A robot's hollow base is closed from below by a flat 3 mm plate, 174 mm in diameter, and the joint must keep out water and greasy dirt to IP67. The plate lies in a recess 175 mm wide and 6 mm deep whose floor is a machined ring, open inside 144 mm, and twelve M3 screws on a 162 mm circle hold it; their heads are 1.65 mm high and must not reach the post that the base stands on. Design the seal between plate and floor, 400 a year.

A flat ring suits two flat faces, and it is cheap to cut from sheet on a steel-rule die. NBR stands the grease and dirt.

The sheet is 1 mm thick and is pressed to about 0.8 mm. Plate, seal and screw heads then add up to 0.8 + 3 + 1.65 = 5.45 mm, which stays inside the 6 mm recess. A much thicker seal would push the heads against the post.

The outside matches the plate at 174 mm. The inside is 150 mm, so the ring is 12 mm wide, with the screw circle in its middle. Each 3.4 mm hole has 4.3 mm of rubber on both sides, so water that creeps along a screw still meets a seal before the inside. The inner edge stays 3 mm back from the opening in the floor and can't hang into it.

CAD program (OpenSCAD, mm):

```openscad
// Bottom gasket.

$fn = 180;

GASKET = 1;
CLEARANCE = 3.4; // M3

BOTTOM_D = 174;
BOTTOM_SCREWS_D = 162;
BOTTOM_SCREWS = 12;
thick = GASKET;
opening = BOTTOM_D - 24;

linear_extrude(thick)
    difference() {
        circle(d = BOTTOM_D);
        circle(d = opening);
        for (k = [0 : BOTTOM_SCREWS - 1])
            rotate(360 * k / BOTTOM_SCREWS)
                translate([BOTTOM_SCREWS_D / 2, 0])
                    circle(d = CLEARANCE);
    }
```
